A servo gearmotor swivels the drive wheel of a 3.7 t driverless truck through an open gear pair. Design the small gear.
- Mating gear: 85 teeth, module 4, 20° pressure angle, 20 mm wide. The centre distance is 204 mm.
- Shaft: 25 mm, with a parallel key 8 × 7 × 22 that is sunk 4 mm into it.
- Between the shaft's shoulder and its retaining ring are 26 mm. The large gear lies in the middle of that length.
- Torque on the shaft: 100 N m rated and 160 N m at peak, in both directions, often with the truck at rest.
- The mesh is greased but not enclosed.
- Yearly need: 200.

The centre distance sets the teeth: 2 × 204/4 − 85 = 17. That is also about the fewest that a 20° gear can have without undercut, and it makes the ratio 5:1.

At peak, 160 N m on a pitch radius of 34 mm are 4.7 kN. Over the 20 mm of contact the tooth root sees 4,700/(20 × 4 × 0.303) = 194 MPa, which C45 bears. Flanks in an open mesh wear first, so the teeth are induction-hardened after hobbing, and the bore is ground afterwards to true it up.

The gear is 26 mm wide, which fills the shaft's seat and overlaps its mate by 3 mm on each side. The keyway reaches 15.8 mm from the centre and the tooth root lies at 29, so 13 mm of steel remain between them. Both mouths of the bore have a 1 mm lead-in.

The model, in build123d:

```python
"""Pinion."""

import math
from build123d import *

Z = Vector(0, 0, 1)
SIDES = (-1, 1)
CUT = Mode.SUBTRACT
MODULE = 4
PINION_TEETH = 17
BACKLASH = 0.2
PINION_Z = (400, 426)
STEER_SHAFT = 25
KEY_W = 8
KEY_H = 7
KEY_IN = 4


def about(middle, size):
    return middle - size / 2, middle + size / 2


def block(x, y, z, mode=Mode.ADD):
    with Locations((sum(x) / 2, sum(y) / 2, sum(z) / 2)):
        Box(abs(x[1] - x[0]), abs(y[1] - y[0]), abs(z[1] - z[0]), mode=mode)


def turned(*profile, mode=Mode.ADD):
    """Revolves (diameter, z) points about z."""
    revolve(Face(Wire.make_polygon([(d / 2, 0, z) for d, z in profile])), Axis.Z, mode=mode)


def involute(teeth, root_r):
    """The outline of a spur gear, a tooth on +x."""
    pitch_r = MODULE * teeth / 2
    base, tip, root = pitch_r * math.cos(math.radians(20)), pitch_r + MODULE, pitch_r - 1.25 * MODULE
    roll = lambda r: math.tan(math.acos(base / r)) - math.acos(base / r)
    half = lambda r: (math.pi * MODULE / 2 - BACKLASH) / (2 * pitch_r) + roll(pitch_r) - roll(max(r, base))
    polar = lambda r, a: Vector(r * math.cos(a), r * math.sin(a))
    low, step, edges = max(root, base), 2 * math.pi / teeth, []
    for a in (k * step for k in range(teeth)):
        up, down = ([polar(r, a + s * half(r)) for r in (low, pitch_r, tip)] for s in SIDES)
        edges += [Edge.make_three_point_arc(*up), Edge.make_three_point_arc(up[2], polar(tip, a), down[2]), Edge.make_three_point_arc(*down[::-1])]
        edges.append(Edge.make_three_point_arc(polar(root, a + half(low)), polar(root, a + step / 2), polar(root, a + step - half(low))))
        if root < base:
            edges += [Edge.make_line(polar(root, a + s * half(low)), polar(low, a + s * half(low))) for s in SIDES]
    face = Face(Wire(edges))
    return face.fillet_2d(root_r, [v for v in face.vertices() if Vector(v).length < root + 0.01])


def lead_in_bore(d, length, stock=0):
    """stock is left on the diameter."""
    return [(d + 2, 0), (d - stock, 1 + stock / 2), (d - stock, length - 1 - stock / 2), (d + 2, length)]


teeth, width = involute(PINION_TEETH, 1.8), PINION_Z[1] - PINION_Z[0]
with BuildPart() as pinion:
    extrude(teeth, width, dir=Z)
    turned((0, 0), *lead_in_bore(STEER_SHAFT, width), (0, width), mode=CUT)
    block((0, STEER_SHAFT / 2 + KEY_H - KEY_IN + 0.3), about(0, KEY_W), (0, width), CUT)

result = pinion.part
```
